- Carries the electrics in a model submersible's bow; slides in through a 72 mm bore.
- Datum: hull axis and joint plane, forward positive.
- Battery 29 × 29 × 51 mm, long edges rounded to 7.25 mm, 112 g: aft end at 25, underside 25 below the axis, 1.4 mm of squeezed foam ahead. It comes out aft.
- Control board 34.4 mm wide, from −36 to 60, underside 9 above the axis; screws 13.7 either side, at −21 and 56. Its aft sockets must stand outside the hull when it is open.
- Receiver 13 × 18 × 38 mm, port side, from 29, underside 17 below.
- Switch board: underside 15.5 below; screws 22 to starboard, at 24 and 56.
- Keel weight: top 27 below, end face at 9.05, M3 threads 31 below at 0 and ±8.
- Peg on the axis, 5.7 mm, tip at 82.4.
- Both boards are 1.6 mm thick and held by 2.2 × 6.5 mm tapping screws; longer ones could reach the battery.
- With the hull shut, the stern's gear motor, 12 × 10 mm on the axis, enters the box as far as 23. A limit switch lies inboard of the starboard arm, from −11 to −25; its screw heads reach 2.2 above the axis and 14.3 to starboard. Only its tags and leads pass under the arm, no higher than 1 below the axis.
- Snatching the boat up loads the battery with 2.1 N.
- Dry; 10 a year.

Four things must hang together and pass one round hole, so I make a single box round the largest, the battery. Sintered PA12 allows the ledge, posts and arms in one piece, built on its floor.

The side walls are 2.4 mm thick and leave the pack 0.3 mm a side. Two strips, 4 mm wide, keep it down. The front wall, 2.9 mm thick, backs the foam.

Screws can be reached only from the open end. There a 3 mm lip meets the keel weight, with three 3.4 mm holes; the middle one is left for whatever retains the battery. The far end needs no screw: a sleeve with a 6 mm bore slides over the peg.

The walls run on as two arms, 28 mm past the joint, and carry the board's sockets into the open. Board posts are 5.5 mm across with 1.7 mm pilot holes for tapping screws. The receiver rests on a 2 mm ledge.

The part in OpenSCAD (millimetres):

```openscad
// Bow chassis. A box for the battery, held at both ends, with a ledge for the receiver and posts for the two boards.
//
// The origin is on the hull's axis at the joint plane: x points to port, y up, z ahead.

$fn = 96;

BOND = 0.05;  // film of epoxy or solder
GLUE_GAP = 0.15;  // a side, where the sleeve slides over the peg
HULL_R = 44;
PEG = [5.7, 5];
SEAL_GAP = 4;  // between the rims of the hull's two halves
RIM_T = 2;
SEAT_T = 5;
ENVELOPE_R = 35.4;
KEEL_TOP = -27;
KEEL_SCREW_X = 8;
KEEL_SCREW_Y = -31;
LIP_W = 26;
LIP_T = 3;
FRAME_T = 2;
POST_D = 5.5;
PILOT_D = 1.7;
BATTERY_W = 29;  // four AA cells, two by two
BATTERY_L = 51;
BATTERY_AT = 25;
BATTERY_PLAY = 0.3;  // the pack slides out toward the joint
CRADLE_WALL = 2.4;
CRADLE_END = 2.9;
FOAM_FITTED = 1.4;
ARM_ROOT = -1;  // two arms carry the board's sockets out past the joint
ARM_END = -28;
ROOF_W = 4;
ROOF_AT = [30, 56];
NOSE_D = 9;  // sits on a peg in the bow's crown
NOSE_END = 85.8;
RECEIVER_W = 13;
RECEIVER_L = 38;
RECEIVER_Y = -17;
RECEIVER_AT = 29;
CONTROL_AT = [0, 9, 12];
CONTROL_POST_H = 5.7;
CONTROL_HOLES = [for (x = [-13.7, 13.7], y = [-44, 33]) [x, y]];
REED_AT = [-24.5, -15.5, 40];
REED_POST_H = 7;
REED_HOLES = [for (y = [-16, 16]) [2.5, y]];
RIM_Z = SEAL_GAP / 2 + RIM_T;
KEEL_AT = RIM_Z + SEAT_T + BOND;  // the keel weight's end face

CRADLE_FLOOR = KEEL_TOP + FRAME_T;
CRADLE_X = BATTERY_W / 2 + BATTERY_PLAY + CRADLE_WALL;
CRADLE_FRONT = BATTERY_AT + BATTERY_L + FOAM_FITTED;

inner = CRADLE_X - CRADLE_WALL;
start = KEEL_AT - LIP_T;
end = CRADLE_FRONT + CRADLE_END;
top = CONTROL_AT[1];
roof = CRADLE_FLOOR + BATTERY_W + BATTERY_PLAY;
nose = PEG[0] / 2 + GLUE_GAP;
eps = 0.01;

module slab(x0, x1, y0, y1, z0, z1) {
    translate([min(x0, x1), y0, z0])
        cube([abs(x1 - x0), y1 - y0, z1 - z0]);
}

// The end plate by which a chassis is screwed to its keel weight.
module keel_lip(top, screws) {
    translate([0, 0, start])
        linear_extrude(LIP_T)
            difference() {
                intersection() {
                    circle(ENVELOPE_R, $fn = 360);
                    translate([-LIP_W / 2, top - HULL_R])
                        square([LIP_W, HULL_R]);
                }
                for (n = screws)
                    translate([n * KEEL_SCREW_X, KEEL_SCREW_Y])
                        circle(d = 3.4);
            }
}

// A level place in a half: z up, y toward the joint.
module flat_at(at) {
    translate(at) rotate([-90, 0, 0]) children();
}

// Floor, side walls with their arms, and the closed front end.
module cradle() {
    difference() {
        rotate([90, 0, 90])
            linear_extrude(2 * CRADLE_X, center = true)
                polygon([
                    [KEEL_TOP, start],
                    [ARM_ROOT, start],
                    [top - CONTROL_POST_H, ARM_END],
                    [top, ARM_END],
                    [top, end],
                    [KEEL_TOP, end]
                ]);
        slab(-inner, inner, CRADLE_FLOOR, top + 1, ARM_END - 1, CRADLE_FRONT);
    }
}

module nose_sleeve() {
    rotate_extrude()
        polygon([
            [nose, end - eps],
            [NOSE_D / 2, end - eps],
            [NOSE_D / 2, NOSE_END],
            [nose + 0.5, NOSE_END],
            [nose, NOSE_END - 0.5]
        ]);
}

module posts(at, holes, height) {
    flat_at(at)
        for (hole = holes)
            translate([hole[0], hole[1], -height])
                cylinder(d = POST_D, h = height);
}

module pilots(at, holes, height) {
    flat_at(at)
        for (hole = holes)
            translate([hole[0], hole[1], -height - eps])
                cylinder(d = PILOT_D, h = height + 2 * eps);
}

difference() {
    union() {
        cradle();
        keel_lip(CRADLE_FLOOR, [-1, 0, 1]);
        for (z = ROOF_AT)
            slab(-inner - eps, inner + eps, roof, roof + FRAME_T, z - ROOF_W / 2, z + ROOF_W / 2);
        nose_sleeve();
        slab(CRADLE_X - eps, CRADLE_X + RECEIVER_W - 2, RECEIVER_Y - FRAME_T, RECEIVER_Y,
             RECEIVER_AT, RECEIVER_AT + RECEIVER_L);
        for (hole = REED_HOLES) {
            x = REED_AT[0] + hole[0];
            y = REED_AT[1];
            z = REED_AT[2] - hole[1];
            slab(-CRADLE_X + eps, x, y - REED_POST_H, y, z - FRAME_T, z + FRAME_T);
        }
        posts(CONTROL_AT, CONTROL_HOLES, CONTROL_POST_H);
        posts(REED_AT, REED_HOLES, REED_POST_H);
    }
    pilots(CONTROL_AT, CONTROL_HOLES, CONTROL_POST_H);
    pilots(REED_AT, REED_HOLES, REED_POST_H);
}
```
